In a dosing pump for reagents and alcohol, this part forms the chamber that a 20 mm ceramic plunger works in, at up to 0.64 MPa. Distances run along the axis from the drive block's face. That block has a 31.94 mm spigot 3 mm long and four M4 threads on a 31 mm square. The spigot is bored 25 mm and has a 4 mm wide slot through its underside, over its whole length. In front of the spigot come a guide bush, 31.94 mm by 10.2 long, and a lip seal with a 28 mm body and a 32 mm flange, 5 mm long in all; its flange, 1 mm thick when free, must be nipped to 0.8. The plunger's end moves between 29.5 and 49.5. Beyond it a 42 mm square manifold closes the chamber with a 25.8 mm spigot, 2 mm long, pressing on a 22 × 2 O-ring; long M4 screws pass from manifold to block. A leak past the seal must show. We need 400 a year.

I mill the barrel from 316, for the reagents, as a 42 mm square block flush with the manifold. It is 54 mm long, so the manifold's spigot ends 2.5 mm beyond the plunger's farthest point.

From the drive's end a 32 mm bore runs 14 mm deep. Spigot 3, bush 10.2 and flange 0.8 add up to that, so tightening the four screws nips the flange by the right amount. A 28 mm seat for the seal's body follows, bored in the same set-up, so that bush and seal share one axis. The chamber is 21 mm wide, and the plunger never touches it.

At the other end a 26 mm seat, 3.55 mm deep, leaves the O-ring 1.55 mm, a squeeze of 22%. The thinnest wall, between a screw hole and the outside, is over 3 mm. Round the seal, 0.64 MPa raises under 2 MPa.

A 4 mm notch just behind the bush, in line with the spigot's slot, lets a leak drip out below, in sight.

CAD program (build123d, mm):

```python
"""Barrel."""

from build123d import *

UP = (0, 0, 1)
LEFT = (-1, 0, 0)
RIGHT = (1, 0, 0)
BACK = (0, 1, 0)
ORIGIN = (0, 0, 0)
CUT = Mode.SUBTRACT


def pair(middle, pitch):
    return middle - pitch / 2, middle + pitch / 2


def grid(xs, ys, zs):
    """All points of a pattern; each coordinate is one value or several."""
    xs, ys, zs = [v if isinstance(v, (list, tuple)) else [v] for v in (xs, ys, zs)]
    return [(x, y, z) for x in xs for y in ys for z in zs]


CLEAR = {3: 3.4, 4: 4.5, 5: 5.5, 6: 6.6}
EDGE = 0.5  # broken edges and lead-ins
PUMP_EDGE = 2
HEAD_W = 42
BARREL_L = 54
TIES = pair(0, 31)
CHAMBER_D, SEAL_D, SEAL_L, SEAL_FLANGE = 21, 28, 5, 0.8  # the seal's flange, 1 thick when free, is nipped between barrel and bush
SEAL_GROOVE = SEAL_L - SEAL_FLANGE + 0.2  # the liquid reaches the lips
BUSH_D = 32
BUSH_SEAT = 14
GLAND_SPIGOT = 3
WEEP_W = 4
ORING_BORE, ORING_CORD, ORING_ROOM, MANIFOLD_SPIGOT = 22, 2, 1.55, 2
ORING_D = ORING_BORE + 2 * ORING_CORD


def spot(point, way=UP, x=None):
    return Plane(origin=point, x_dir=x or (BACK if way[0] else RIGHT), z_dir=way).location


def spots(way, points, *frames, x=None):
    return [frame * spot(p, way, x) for frame in frames or [Pos()] for p in points]


def block(xs, ys, zs, mode=Mode.ADD):
    with Locations((min(xs), min(ys), min(zs))):
        Box(*[abs(b - a) for a, b in (xs, ys, zs)], align=Align.MIN, mode=mode)


def hole(d, depth, way=UP, points=(ORIGIN,), lead=0):
    with Locations(*spots(way, points)):
        Cylinder(d / 2, depth, align=(Align.CENTER, Align.CENTER, Align.MAX), mode=CUT)
        if lead:
            Cone(d / 2, d / 2 + lead, lead, align=(Align.CENTER, Align.CENTER, Align.MAX), mode=CUT)


def weep_notch():
    """Runs down from the bush's rear face to the underside of the pump's head."""
    block((-GLAND_SPIGOT, 0), pair(0, WEEP_W), (-HEAD_W / 2, 0), CUT)


with BuildPart() as barrel:
    block((-BARREL_L, 0), pair(0, HEAD_W), pair(0, HEAD_W))
    chamfer(barrel.edges().filter_by(Axis.X), PUMP_EDGE)
    hole(CHAMBER_D, BARREL_L, RIGHT)
    hole(BUSH_D, BUSH_SEAT, RIGHT, lead=EDGE)
    hole(SEAL_D, SEAL_GROOVE, RIGHT, [(-BUSH_SEAT, 0, 0)], lead=EDGE)
    hole(ORING_D, MANIFOLD_SPIGOT + ORING_ROOM, LEFT, [(-BARREL_L, 0, 0)], lead=EDGE)
    hole(CLEAR[4], BARREL_L, RIGHT, grid(0, TIES, TIES))
    weep_notch()

result = barrel.part
```
